- Three of these carry a heated stage above a cool floor and pass as little heat as possible.
- Datum: floor face, z 0. The floor has a 4.8 mm hole, 5 deep, for each.
- At z 21 lies a 0.76 mm sheet cup with a 3.4 mm hole, then a ceramic spacer, 6 x 3.2 bore x 5 long, then the aluminium heater block with an M3 thread, 7 deep. The post must hold cup and spacer to the block.
- The block is at 150 °C in use and 250 °C at most, when it moves each post 0.12 mm outward across the floor. The floor stays near 40 °C.
- Load: up to about 200 N pressing down on each when hot, from the stage's spring clamp.
- A spanner can reach it from the side during assembly.
- 300 a year.

Stainless 303 conducts poorly, stands the heat and turns well. Hexagon bar, 6.35 mm across flats, gives the spanner its flats without milling.

The hexagon is 21 mm long and its ends are the two seats. With 110 K along it, it passes 16 x 35e-6 x 110 / 0.021 = 2.9 W at most. On the floor it bears on about 17 mm² round the hole, so 200 N gives 12 MPa.

The M3 stud is 11.5 mm long: 5.8 mm goes through cup and spacer and 5.7 mm into the block. A neck of 2.3 mm diameter lets the thread run out inside the spacer.

The foot is a plain 4 mm spigot, 4 mm long. Its 0.4 mm radial play covers the 0.12 mm movement, yet it stops the stage from turning. A 1 mm chamfer helps three feet find their holes together.

The model, in FreeCAD:

```python
"""Post."""

import math

import FreeCAD as App
import Part
from FreeCAD import Vector

LEAD_IN = 0.5
POST_AF, POST_H, STUD_D, STUD_L, STUD_NECK = 6.35, 21, 3, 11.5, 2.3  # each post's M3 stud holds shield and spacer to the block
SPIGOT_D = 4
SPIGOT_H = 4
SPIGOT_TIP = 1
SPACER_H = 5
GROOVE_W = 1.3


def ring(d, bore, z0, z1):
    outer = Part.makeCylinder(d / 2, z1 - z0, Vector(0, 0, z0))
    return outer.cut(Part.makeCylinder(bore / 2, z1 - z0, Vector(0, 0, z0)))


def hexagon(af, z0, z1):
    r = af / 2 / math.cos(math.pi / 6)
    corners = [Vector(r * math.cos(i * math.pi / 3), r * math.sin(i * math.pi / 3), z0) for i in range(6)]
    face = Part.Face(Part.makePolygon(corners + corners[:1]))
    return face.extrude(Vector(0, 0, z1 - z0))


post_foot = [
    Part.makeCone(SPIGOT_D / 2 - SPIGOT_TIP, SPIGOT_D / 2, SPIGOT_TIP, Vector(0, 0, -SPIGOT_H)),
    Part.makeCylinder(SPIGOT_D / 2, SPIGOT_H - SPIGOT_TIP, Vector(0, 0, SPIGOT_TIP - SPIGOT_H)),
]
post_stud = [
    Part.makeCylinder(STUD_D / 2, STUD_L - LEAD_IN, Vector(0, 0, POST_H)),
    Part.makeCone(STUD_D / 2, STUD_NECK / 2, LEAD_IN, Vector(0, 0, POST_H + STUD_L - LEAD_IN)),
]

post = hexagon(POST_AF, 0, POST_H).multiFuse(post_foot + post_stud)
post = post.cut(ring(POST_AF, STUD_NECK, POST_H + SPACER_H - GROOVE_W, POST_H + SPACER_H))

result = post.removeSplitter()
Part.show(result)
```
